- Upper end cap of a rising profile; holds the fixed bearings of its ball screw. 150 a year.
- Datum: screw axis and profile end; positions as (across, back) in mm.
- Profile: from (-75.5, -41) to (31.5, 33). M6 threads at (-67, -33), (23, -33), (-67, 13), (23, 24); 6 mm pins at (8, -33) and (-52, 16).
- Bearings: angular-contact pair, 35 mm outside, 22 mm high together. A 1 mm shim lies on top, pressed by the 4 mm spigot of the coupling housing above.
- Coupling housing: 62 H7 register, four M6 at (±38, ±14); the motor above it is 100 mm square.
- Thrust up to 4.6 kN either way.
- A buffer, 16 mm across and 6 mm proud, faces down at (24, 44).
- The end of a 20 x 0.1 mm sealing band, on the profile's back with its middle at 0 across, must be clamped.
- Stay within 70 mm behind the axis.

The stack fixes the height: a 3 mm ledge under the bearings, 22 mm of bearings, 1 mm of shim and 4 mm of spigot make 30 mm. When the tool is pressed down, the ledge takes the thrust: 4,600/(π x 35 x 3) = 14 MPa in shear, which suits 6061.

The cap is milled from plate. Register and 35 mm bearing bore are cut in one set-up, so motor, coupling and screw share an axis. A 30 mm hole lets the screw through.

The outline is 126 x 106 mm with 7 mm chamfered corners. It matches the motor's edge on two sides and reaches back 56 mm to hold the buffer's pocket.

Four M6 screws, heads sunk 12 mm, hold the cap to the profile. The first pin has a round hole and the second a slot, so the bearing axis returns to its place after a repair.

A pocket 11 mm deep takes the band's end, and an M5 thread from the back lets a set screw clamp it there.

The part in build123d (millimetres):

```python
"""Head cap. Carries the angular-contact pair below a 62 H7 register.
The screw axis stands at x = 22, y = -298, and the profile ends at z = 604; +y is back and +z is up."""

import math
from collections import namedtuple
from build123d import *

PX = (1, 0, 0)
NY = (0, -1, 0)
PZ = (0, 0, 1)
NZ = (0, 0, -1)
SIDES = (-1, 1)
LEAD_IN = 0.5
PITCH = {3: 0.5, 4: 0.7, 5: 0.8, 6: 1, 8: 1.25, 10: 1.5}
TAP_DRILL = {3: 2.5, 4: 3.3, 5: 4.2, 6: 5, 8: 6.8, 10: 8.5}
CLEARANCE = {3: 3.4, 4: 4.5, 5: 5.5, 6: 6.6, 8: 9, 10: 11}
COUNTERBORE = {4: 8, 5: 10, 6: 11, 8: 15}
DOWEL_SLOT_TRAVEL = 2
DOWEL_SLOT_PLAY = 0.02
PIN = 6
PIN_LENGTH = 20
Bearing = namedtuple("Bearing", "bore outside width inner outer")
B7202 = Bearing(15, 35, 11, 22, 28)
BUFFER_LENGTH = 20
BUFFER_HEIGHT = 6
BUFFER_POCKET = 20
BUFFER_STEM = 8
BUFFER_STEM_LENGTH = 8
BUFFER_SINK = BUFFER_LENGTH - BUFFER_HEIGHT
Motor = namedtuple("Motor", "square flange seams length dome corner scoop spigot circle bolt shaft shaft_length plug_x plug_z plug_reach")
Z_MOTOR = Motor(100, 10, (150, 189), 232, 10, 6, 74, 95, 115, 8, 19, 40, 20, 148, 40)  # IEC 60072: F115
Z_BACK = -265
Z_FOOT = -98
Z_HEAD = 604
Z_PORTS, Z_PINS = [(-45, -331), (45, -331), (-45, -285), (45, -274)], [(30, -331), (-30, -282)]
SCREW_X = 22
SCREW_Y = -298
BAND_WIDTH = 20
BAND_POCKET = 5
BAND_POCKET_DEPTH = 11
BAND_POCKET_RADIUS = 2.2
CAP_THICK, CAP_BACK, Z_BUFFER = 30, -242, (46, -254)
HEAD_LEFT, HEAD_CHAMFER, Z_REGISTER, Z_REGISTER_DEPTH = -54, 7, 62, 4.2
Z_SPIGOT = 4
SHIM_THICK = 1
Z_NECK_Z = Z_HEAD + CAP_THICK
Z_BEARING_TOP = Z_NECK_Z - Z_SPIGOT - SHIM_THICK
Z_BEARING_Z = Z_BEARING_TOP - 2 * B7202.width
Z_NECK_SCREWS = [(SCREW_X + a * 38, SCREW_Y + b * 14) for a in SIDES for b in SIDES]
Drilling = namedtuple("Drilling", "kind d depth along points through sink sink_depth")


def tapped(size, depth, along, points, through=False):
    return Drilling("tap", size, depth, along, points, through, 0, 0)


def counterbored(size, depth, sink_depth, along, points):
    return Drilling("drill", CLEARANCE[size], depth, along, points, True, COUNTERBORE[size], sink_depth)


def reamed(d, depth, along, points):
    return Drilling("ream", d, depth, along, points, False, d + 2 * LEAD_IN, 0)


def buffer_holes(point, along):
    """The pocket in which a buffer bulges, and the hole for its stem."""
    return Drilling("drill", BUFFER_STEM, BUFFER_SINK + BUFFER_STEM_LENGTH + 1, along, [point], False, BUFFER_POCKET, BUFFER_SINK)


def core_depth(hole):
    """How deep the first drill goes: a blind thread has three pitches of run-out, a blind reamer half a millimetre."""
    return hole.depth + (0 if hole.through or hole.kind == "drill" else 0.5 if hole.kind == "ream" else 3 * PITCH[hole.d])


def core_size(hole):
    return TAP_DRILL[hole.d] if hole.kind == "tap" else hole.d - 0.2 if hole.kind == "ream" else hole.d


def drill(holes):
    inward = dict(align=(Align.CENTER, Align.CENTER, Align.MIN), mode=Mode.SUBTRACT)
    for hole in holes:
        with Locations(*[Plane(point, z_dir=hole.along) for point in hole.points]):
            Cylinder(hole.d / 2, hole.depth, **inward)
            if core_depth(hole) > hole.depth:
                Cylinder(core_size(hole) / 2, core_depth(hole), **inward)
            if hole.sink_depth:
                Cylinder(hole.sink / 2, hole.sink_depth, **inward)
            elif hole.sink:
                Cone(hole.sink / 2, hole.d / 2 - 0.1, (hole.sink - hole.d) / 2 + 0.1, **inward)


def at_z(z, spots):
    return [(x, y, z) for x, y in spots]


def patch(us, vs, radius=0, mode=Mode.ADD):
    with Locations((sum(us) / 2, sum(vs) / 2)):
        size = abs(us[1] - us[0]), abs(vs[1] - vs[0])
        RectangleRounded(*size, radius, mode=mode) if radius else Rectangle(*size, mode=mode)


def rod(d, start, along, length, mode=Mode.ADD):
    with Locations(Plane(start, z_dir=along)):
        Cylinder(d / 2, length, align=(Align.CENTER, Align.CENTER, Align.MIN), mode=mode)


def turned(profile, centre=(0, 0), mode=Mode.ADD):
    """Revolves (diameter, z) corners about an upright axis."""
    with BuildSketch(Plane((*centre, 0), x_dir=PX, z_dir=NY)) as section:
        Polygon(*[(d / 2, z) for d, z in profile], align=None)
    revolve(section.sketch, Axis((*centre, 0), PZ), mode=mode)


def bore(d, mouth, floor, centre=(0, 0)):
    """An upright bore with a lead-in at its mouth."""
    way = math.copysign(LEAD_IN, floor - mouth)
    turned([(0, mouth), (d + 2 * LEAD_IN, mouth), (d, mouth + way), (d, floor), (0, floor)], centre, Mode.SUBTRACT)


def first_dowel(seats):
    return seats._replace(points=seats.points[:1])


def dowel_slot(seats):
    """For the second of two dowels; it points at the first, and so only keeps the piece from turning."""
    first, second = map(Vector, seats.points)
    with BuildSketch(Plane(second, x_dir=first - second, z_dir=seats.along)) as slot:
        SlotOverall(seats.d + DOWEL_SLOT_TRAVEL, seats.d + DOWEL_SLOT_PLAY)
    return slot.sketch


def cut_dowel_slot(seats):
    extrude(dowel_slot(seats), seats.depth, dir=seats.along, mode=Mode.SUBTRACT)


def chamfered(us, vs, corner, z=0):
    with BuildSketch(Plane.XY.offset(z)) as outline:
        patch(us, vs)
        chamfer(outline.vertices(), corner)
    return outline.sketch


SCREW_AXIS = (SCREW_X, SCREW_Y)
CAP_SINK = 12
FOOT_CAP_SEATS, HEAD_CAP_SEATS = (reamed(PIN, PIN_LENGTH / 2 + 1, way, at_z(z, Z_PINS)) for z, way in ((Z_FOOT, NZ), (Z_HEAD, PZ)))


def cap_holes(inner, way, seats):
    """What both caps have; way leads from the profile into the cap."""
    return [counterbored(6, CAP_THICK, CAP_SINK, (0, 0, -way), at_z(inner + way * CAP_THICK, Z_PORTS)),
            buffer_holes((*Z_BUFFER, inner), (0, 0, way)),
            first_dowel(seats),
            tapped(5, CAP_BACK - Z_BACK - BAND_POCKET, NY, [(SCREW_X, CAP_BACK, inner + way * BAND_POCKET_DEPTH / 2)], through=True)]


def band_pocket(z=0):
    """Takes the band's end, which a set screw clamps against its wall."""
    half = BAND_WIDTH / 2 + BAND_POCKET_RADIUS
    with BuildSketch(Plane.XY.offset(z)) as pocket:
        patch((SCREW_X - half, SCREW_X + half), (Z_BACK, Z_BACK + BAND_POCKET), BAND_POCKET_RADIUS)
    return pocket.sketch


def head_plan(z):
    return chamfered((HEAD_LEFT, SCREW_X + Z_MOTOR.square / 2), (SCREW_Y - Z_MOTOR.square / 2, CAP_BACK), HEAD_CHAMFER, z)


HEAD_CAP_HOLES = cap_holes(Z_HEAD, 1, HEAD_CAP_SEATS) + [tapped(6, 19, NZ, at_z(Z_NECK_Z, Z_NECK_SCREWS))]
Z_THROAT = 30

with BuildPart() as part:
    extrude(head_plan(Z_HEAD), CAP_THICK)
    bore(Z_REGISTER, Z_NECK_Z, Z_NECK_Z - Z_REGISTER_DEPTH, SCREW_AXIS)
    bore(B7202.outside, Z_NECK_Z - Z_REGISTER_DEPTH, Z_BEARING_Z, SCREW_AXIS)
    rod(Z_THROAT, (*SCREW_AXIS, Z_HEAD), PZ, CAP_THICK, Mode.SUBTRACT)
    extrude(band_pocket(Z_HEAD), BAND_POCKET_DEPTH, mode=Mode.SUBTRACT)
    drill(HEAD_CAP_HOLES)
    cut_dowel_slot(HEAD_CAP_SEATS)

result = part.part
```
